Two of these blades slide in one slot through the rotor of a vacuum pump and sweep the gas round; we need 2,000 a year. The slot is 13 mm wide, and the rotor is 129.9 mm in diameter and 106 mm long between flat end walls. It turns at 320 r/min in a 170 mm grey iron bore whose axis lies 20 mm from its own, so each tip travels between 65 and 105 mm from the rotor's axis. Three springs, 7 mm outside, push the pair apart at mid-length and 36 mm to either side, and want a working length of 60 to 70 mm. A blade can carry 1 bar across its exposed part. Oil caught between the two heels must escape to the suction side, behind the blade, but not while the blade is near the point where rotor and bore almost touch.

When the pair lies square to the offset, both tips are 82.2 mm from the rotor's axis. A height of 79 mm therefore leaves 6.4 mm between the heels, and 39 mm of blade stays in the slot at full reach. The tip's 12 mm radius keeps the contact line on the curve, as it wanders only 12 x 20/73 = 3.3 mm to each side.

The blade is grey iron, milled, drilled and ground to 12.96 mm thick and 105.88 mm long, for 0.04 mm play in the slot and 0.12 mm at the ends. Three pockets, 7.5 mm wide and 28 mm deep, hold the springs at 62 to 68 mm.

Two flutes, 10 mm wide and 3 mm deep, run up the trailing flank from the heel and vent the oil. They stop 14 mm short of the tip, so the slot covers them within about 80 degrees of the near-touching point. One bar on the exposed 40 mm gives under 5 MPa, even if the whole blade were as thin as at the flutes.

The part in FreeCAD (millimetres):

```python
"""High vane."""

import math
import FreeCAD as App
import Part
from FreeCAD import Vector

HIGH_L = 106
VANE_PLAY = 0.04
VANE_END_PLAY = 0.12
SLOT_T = 13
HIGH_VANE_H = 79
VANE_TIP_R = 12
FLUTE_W = 10
FLUTE_DEPTH = 3
FLUTE_LAND = 14
HIGH_FLUTES = (-18, 18)
POCKET_D, POCKET_DEPTH = 7.5, 28
HIGH_SPRINGS = (-36, 0, 36)
RIGHT = Vector(1, 0, 0)


height = HIGH_VANE_H
length = HIGH_L
springs = HIGH_SPRINGS
flutes = HIGH_FLUTES

half = (SLOT_T - VANE_PLAY) / 2
flank = height - VANE_TIP_R + math.sqrt(VANE_TIP_R**2 - half**2)
blade_l = length - VANE_END_PLAY
z0 = -blade_l / 2
sides = Part.makePolygon([
    Vector(flank, half, z0),
    Vector(0, half, z0),
    Vector(0, -half, z0),
    Vector(flank, -half, z0),
])
tip = Part.Arc(Vector(flank, -half, z0), Vector(height, 0, z0), Vector(flank, half, z0)).toShape()
blade = Part.Face(Part.Wire(sides.Edges + [tip])).extrude(Vector(0, 0, blade_l))

tools = [Part.makeCylinder(POCKET_D / 2, POCKET_DEPTH, Vector(0, 0, z), RIGHT) for z in springs]

# Flutes vent the room between the heels to the suction side; the slot covers them within 80 degrees of the sealing line
flute_end = height - FLUTE_LAND
flute_r = FLUTE_W / 2
for z in flutes:
    sides = Part.makePolygon([
        Vector(flute_end - flute_r, half, z + flute_r),
        Vector(0, half, z + flute_r),
        Vector(0, half, z - flute_r),
        Vector(flute_end - flute_r, half, z - flute_r),
    ])
    end = Part.Arc(
        Vector(flute_end - flute_r, half, z - flute_r),
        Vector(flute_end, half, z),
        Vector(flute_end - flute_r, half, z + flute_r),
    ).toShape()
    tools.append(Part.Face(Part.Wire(sides.Edges + [end])).extrude(Vector(0, -FLUTE_DEPTH, 0)))

result = blade.cut(tools).removeSplitter()
Part.show(result)
```
